- Carries a hinge that a hand sets and friction holds. In a toy beetle one such part holds the head, and a second holds the upper horn.
- Datum: centre of the underside, x toward the hinge, z up.
- Hinge bar: 3.2 across, along y, at x = 8.3, z = 2.7. It is pushed in from +x and is free for 3.5 between its two cheeks.
- Two studs of 4.87, 1.7 high, enter from below at y = ±4; their tops may carry a 0.5 stub.
- Seats 4.8 across and 2 deep press on from above at z = 3.2, y = ±4.
- A fixed wall stands at x = −4.03 where it is nearest.
- The head's weight turns the hinge with about 1 N mm. It should hold three times that and survive 500 changes of pose.
- Yearly need: 100,000.

A spring clip on the bar gives hinge and brake in one piece, so the part is a 1 × 2 plate with a C-shaped clip, moulded in ABS.

The clip is 3.3 wide, with 0.1 to each cheek. Its seat is 3.12, which is 0.08 tight on the bar, and its 3.04 throat catches the bar by 0.16. I expect about 7 N mm of hold, to be tested.

The arm behind the clip is only 2 high and starts 1.2 above the underside. A full-height arm would stiffen the lower finger and leave the upper one to do all the bending. Small 0.4 blends join the arm to the ring. The heel slopes at 45°, so the mould can part along it, and a slide forms the seat and throat.

The plate is 7.8 deep and clears the wall by 0.13. Its ceiling is recessed 0.5 over each stud for the stub.

CAD program (CadQuery, mm):

```python
"""Clip plate."""

import cadquery as cq

PITCH = 8
PLAY = 0.1  # a face stands this far inside its grid line
PLATE = 3.2
HALF = PITCH / 2 - PLAY
WALL = 1.5
SOCKET_DEPTH = 2
STUD_D = 4.87  # 0.07 tight in its seat
STUD_H = 1.7
STUD_LAND = 0.6  # a stud grips only at the seat's rim, where the wall gives
RELIEF = 0.1  # a stud tapers this much a side beyond its land
STUD_BORE = 2.8  # across the recess under each stud
STUB_ROOM = 0.5  # a plate is recessed under each stud, for the gate's stub on the stud below
PIN_D = 3.1  # guides the studs and leaves the gripping to the walls
CORNER = 0.4  # inside a stud seat
LEAD_IN = 0.3
EDGE = 0.15
SEAT_D = 3.12  # a clip is 0.08 tight on its bar
THROAT = 3.04  # catches by 0.16: the fingers bear 31 MPa as the bar passes, three quarters of the yield stress
CLIP_D = 5.4
CLIP_W = 3.3
CLIP_LIP = 1.7  # from the seat's centre to the fingertips
CLIP_REACH = 8.3
CLIP_Z = CLIP_D / 2
CLIP_HEEL = 1.2  # the arm rises this much off the lower finger, so that both fingers spring
CLIP_BLEND = 0.4  # between the arm and the fingers


def span(studs):
    return studs * PITCH - 2 * PLAY


def grid(nx, ny):
    return [((i - (nx - 1) / 2) * PITCH, (j - (ny - 1) / 2) * PITCH) for i in range(nx) for j in range(ny)]


def peg(diameter, length, land):
    """A stud standing on the origin: its gripping land, a slight taper and its lead-in."""
    r = diameter / 2
    return (
        cq.Workplane("XZ")
        .polyline([(0, 0), (r, 0), (r, land), (r - RELIEF, length - LEAD_IN), (r - RELIEF - LEAD_IN, length), (0, length)])
        .close()
        .revolve(360, (0, 0, 0), (0, 1, 0))
    )


def underside(nx, ny):
    """The room for the studs below: they wedge between the walls and the pin."""
    pins = cq.Workplane("XY").pushPoints(grid(max(nx - 1, 1), max(ny - 1, 1))).circle(PIN_D / 2).extrude(SOCKET_DEPTH)
    return (
        cq.Workplane("XY")
        .rect(span(nx) - 2 * WALL, span(ny) - 2 * WALL)
        .extrude(SOCKET_DEPTH)
        .edges("|Z")
        .fillet(CORNER)
        .cut(pins)
    )


def make_plate(nx=1, ny=2):
    # Rounds every edge but those of the rim, where the mould parts.
    plate = (
        cq.Workplane("XY")
        .rect(span(nx), span(ny))
        .extrude(PLATE)
        .edges("|Z or >Z")
        .fillet(EDGE)
        .cut(underside(nx, ny))
    )
    stud = peg(STUD_D, STUD_H, STUD_LAND)
    for x, y in grid(nx, ny):
        plate = plate.union(stud.translate((x, y, PLATE)))
    recesses = (
        cq.Workplane("XY", origin=(0, 0, SOCKET_DEPTH))
        .pushPoints(grid(nx, ny))
        .circle(STUD_BORE / 2)
        .extrude(STUB_ROOM)
    )
    return plate.cut(recesses)


def clip_plane():
    return cq.Workplane("XZ", origin=(CLIP_REACH, 0, CLIP_Z))


def clip_seat(reach):
    """The seat and throat of a clip whose fingers point along +x and end at reach."""
    lip, flare = THROAT / 2, THROAT / 2 + LEAD_IN
    throat = (
        clip_plane()
        .polyline([
            (0, -lip), (reach - 2 * LEAD_IN, -lip), (reach, -flare), (reach + 1, -flare),
            (reach + 1, flare), (reach, flare), (reach - 2 * LEAD_IN, lip), (0, lip),
        ])
        .close()
        .extrude(CLIP_W, both=True)
    )
    return clip_plane().circle(SEAT_D / 2).extrude(CLIP_W, both=True).union(throat)


def make_clip():
    beyond = clip_plane().center(CLIP_LIP + CLIP_D / 2, 0).rect(CLIP_D, CLIP_D).extrude(CLIP_W, both=True)
    fingers = clip_plane().circle(CLIP_D / 2).extrude(CLIP_W / 2, both=True).cut(beyond)
    root = HALF - LEAD_IN
    arm = (
        cq.Workplane("XZ")
        .polyline([
            (root, 0), (HALF, 0), (HALF + CLIP_HEEL, CLIP_HEEL),
            (CLIP_REACH, CLIP_HEEL), (CLIP_REACH, PLATE), (root, PLATE),
        ])
        .close()
        .extrude(CLIP_W / 2, both=True)
    )
    return (
        fingers.union(arm)
        .edges("|Y")
        .filter(lambda e: HALF + PLAY < e.Center().x < CLIP_REACH - PLAY)
        .fillet(CLIP_BLEND)
        .cut(clip_seat(CLIP_LIP))
    )


result = make_plate().union(make_clip())
```
